- This small shaft anchors a nut at the rear of a motor's hollow hub. The nut clamps a bearing ring and carries the magnet of an angle sensor.
- Datum: the floor of the recess in the hub's front; depths run rearward, in mm.
- Hub: a 5.0 hole from 0 to 4.5, then an 8.0 bore.
- Nut: M3 thread from 5.2 to 10.1, where the sensor's magnet begins.
- Recess: 12.7 across. A link's spigot comes to within 2 of the floor, and the shaft's end can be seen when the link is off.
- Pull from the nut: about 420 N. The shaft must not turn when the nut is tightened with 0.25 N m.
- The sensor's field should not be drawn off.
- Quantity: 1,500 a year.

Steel strength is needed in a thin thread, close to a sensing magnet. Stainless 303 is barely magnetic, turns well and resists rust where it shows.

A head of 6.8 × 1 bears on the recess floor and takes the nut's pull. It leaves 1 mm to the link's spigot. Its face has a shallow dish, 0.3 deep.

The shank is 5.025 in the 5.0 hole, and this press fit keeps the shaft from turning. It ends at 4.2, inside the hole.

A relief, 2.3 across and 1.2 long, lets the threading tool run out. It is the weakest section: 420 N/4.15 mm² = 101 MPa, which 303 bears easily. The M3 thread then runs from 5.4 to 9.4, so the nut has almost 4 mm of engagement and the shaft's end stays 0.7 short of the magnet.

CAD program (CadQuery, mm):

```python
"""Centre shaft. Pressed into the hub up to its dished head; its M3 end draws the nut onto the rear bearing.

z runs rearward, and the recess floor, from which the brief counts its depths, is at z = 10.
"""

import cadquery as cq

LEAD_IN = 0.3
EDGE_BREAK = 0.2
M3 = 3
PILOT_DEPTH = 10
BEARING_W = 5
REAR_BEARING_Z = 14.4
REAR_BEARING_END = REAR_BEARING_Z + BEARING_W
HEAD_D, DISH_D = 6.8, 4.8
HEAD_T, DISH_DEPTH = 1, 0.3
SHAFT_SEAT_D, SHAFT_PRESS = 5, 0.025
SHANK_END, RELIEF_D, RELIEF_W = 14.2, 2.3, 1.2
SHAFT_END = REAR_BEARING_END


top, shank_d = PILOT_DEPTH - HEAD_T, SHAFT_SEAT_D + SHAFT_PRESS
dish = cq.Solid.makeCone(DISH_D / 2, DISH_D / 2 - DISH_DEPTH, DISH_DEPTH, pnt=cq.Vector(0, 0, top))
shaft = (
    cq.Workplane("XY", origin=(0, 0, top))
    .circle(HEAD_D / 2).extrude(HEAD_T)
    .faces("<Z").edges().chamfer(EDGE_BREAK)
    .faces(">Z").workplane()
    .circle(shank_d / 2).extrude(SHANK_END - PILOT_DEPTH)
    .faces(">Z").edges().chamfer(LEAD_IN)
    .faces(">Z").workplane()
    .circle(RELIEF_D / 2).extrude(RELIEF_W)
    .faces(">Z").workplane()
    .circle(M3 / 2).extrude(SHAFT_END - SHANK_END - RELIEF_W)
    .faces(">Z").edges().chamfer(LEAD_IN)
    .cut(cq.Workplane(obj=dish))
)

result = shaft
```
